Design the face of a bathroom cupboard, 600 wide, that closes it from 50 to 865 above the house floor and carries its door. The side walls' front edges and the floor board's front edge lie 5 mm behind the cabinet's face; the sides' inner faces are 570 apart and the floor board's top is at 65. The door, 411 x 630 x 15, closes flush with the face, centred at height 457.5, and its hinge takes up 5.7 mm beside its left edge. Twelve 2.5 x 16 wood screws hold the hinge to this piece, 7.5 behind the face, 50 apart and centred at height 457.9. The basin top rests on the upper edge, where someone may lean with 900 N. Splashes are normal, and 10,000 are needed a year.

The door decides the opening: 411 plus 5.7 for the hinge plus 3.3 of gap makes 420, and 2.5 above and below makes 635. It starts at height 140, which leaves a rail 90 deep above it.

That rail carries the leaning load. Taken as a simple beam, 900 x 420 / 4 = 94,500 N·mm on a section modulus of 15 x 90² / 6 = 20,250 mm³ gives 4.7 MPa, easy for 15 mm plywood.

The board is rebated 10 deep round the sides and the floor. Its inner part, 570 wide, drops between the side walls and squares the box while the glue sets, and a 5 mm lip covers their edges. The lip leaves a seam on each side. A mitre would hide it but is slower to glue.

The opening's corners have a 3.5 mm radius for the router. Twelve 1.8 mm pilot holes, 16 deep, run into the middle of the edge so that the screws don't split the plies.

The model, in FreeCAD:

```python
"""Front. Its outer face lies at z = 0 and its inner side faces +Z; Y is the height above the house floor.
The hinge's edge of the opening, on the left as seen from outside, is therefore at +X."""

import FreeCAD as App
import Part
from FreeCAD import Vector

WIDTH = 600
HEIGHT = 865
TOE = 50
BOARD = 15
REBATE = 10
PLAY = 0.3
INSIDE_W = WIDTH - 2 * BOARD
LIP = BOARD - REBATE  # the front's lip leaves a seam on each side, which a mitre would hide
OPENING_W, OPENING_H, SILL = 420, 635, 140
ROUTED_R = 3.5  # inside corners of door opening
DOOR_Z = SILL + OPENING_H / 2
KNUCKLE_PITCH = 50
KNUCKLE_PLAY = 0.8
HINGE_SCREWS = 12
HINGE_Z = DOOR_Z + KNUCKLE_PLAY / 2  # the door leaf's knuckles rest on the fixed leaf's
SCREW_STEPS = [(k - (HINGE_SCREWS - 1) / 2) * KNUCKLE_PITCH for k in range(HINGE_SCREWS)]
PILOT = 1.8
PILOT_DEPTH = 16

front = Part.makeBox(WIDTH, HEIGHT - TOE, LIP, Vector(-WIDTH / 2, TOE, 0))

# stands between the rebates for sides and floor
inner = Part.makeBox(
    INSIDE_W,
    HEIGHT - TOE - BOARD - PLAY,
    REBATE,
    Vector(-INSIDE_W / 2, TOE + BOARD + PLAY, LIP),
)

opening = Part.makeBox(OPENING_W, OPENING_H, BOARD, Vector(-OPENING_W / 2, SILL, 0))
corners = [e for e in opening.Edges if e.BoundBox.ZLength > BOARD / 2]
opening = opening.makeFillet(ROUTED_R, corners)

pilots = [
    Part.makeCylinder(
        PILOT / 2,
        PILOT_DEPTH,
        Vector(OPENING_W / 2, HINGE_Z + step, BOARD / 2),
        Vector(1, 0, 0),
    )
    for step in SCREW_STEPS
]

result = front.fuse(inner).cut(opening).cut(Part.makeCompound(pilots)).removeSplitter()
Part.show(result)
```
